- Guides the upper end of a sliding tube inside a saw's column, through eight screw-in plastic plugs.
- Plugs: M30 x 2, two on each of the four sides. They bear on the column's bore and are screwed outward as they wear.
- Column bore: 184 x 134 mm, with a weld seam along the middle of a wall that no plug may run on.
- The S355 tube below is 150 x 120 x 6 mm, on the same axis.
- A cylinder passes through the middle. It is 68 mm across, and its pipe fitting reaches 46 mm from the axis along the tube's 150 mm direction.
- Load: 2.9 kN sideways at full stroke, shared by two plugs.
- 10 a year. Damp, with fine stone dust.

The tube's 6 mm wall can't hold an M30 thread, so its end gets a solid ring. I plasma-cut it from 50 mm S355 plate, weld it on, and tap eight holes. The 50 mm height leaves 10 mm of steel above and below each thread.

Outside it measures 170 x 120 mm, 7 mm clear of the bore all round, so only the plugs touch. The opening is 116 x 88 mm. That clears the cylinder by 10 mm and its pipe fitting by 12 mm.

The ring is then 27 mm thick at the sides, which carry the 2.9 kN, and 16 mm at front and back. The plugs sit 24 mm either side of the middle on the sides and 38 mm on the faces, so each pair straddles the seam, whichever wall it is on.

The model, in CadQuery:

```python
"""Tube head."""

import cadquery as cq

TUBE_HEAD, TUBE_HEAD_OPENING, TUBE_HEAD_T = (170, 120), (116, 88), 50
WEAR_PAD_D = 30
WEAR_PAD_OFF = (24, 38)


def pad_wall(side):
    return (TUBE_HEAD[side] - TUBE_HEAD_OPENING[side]) / 2


def pad_seats(side):
    """Four bores through the walls at a rectangle's sides (0) or its faces (1)."""
    seats = cq.Workplane("XY")
    for start in (-TUBE_HEAD[side] / 2, TUBE_HEAD_OPENING[side] / 2):
        seats = seats.add(
            cq.Workplane(("ZY", "ZX")[side])
            .workplane(offset=start)
            .pushPoints([(0, -WEAR_PAD_OFF[side]), (0, WEAR_PAD_OFF[side])])
            .circle(WEAR_PAD_D / 2)
            .extrude(pad_wall(side), combine=False)
        )
    return seats


opening = cq.Workplane("XY").box(*TUBE_HEAD_OPENING, TUBE_HEAD_T).edges("|Z").fillet(5)
part = cq.Workplane("XY").box(*TUBE_HEAD, TUBE_HEAD_T).edges("|Z").fillet(12).cut(opening)

for side in (0, 1):
    for seat in pad_seats(side).solids().vals():
        part = part.cut(cq.Workplane(obj=seat))

result = part
```
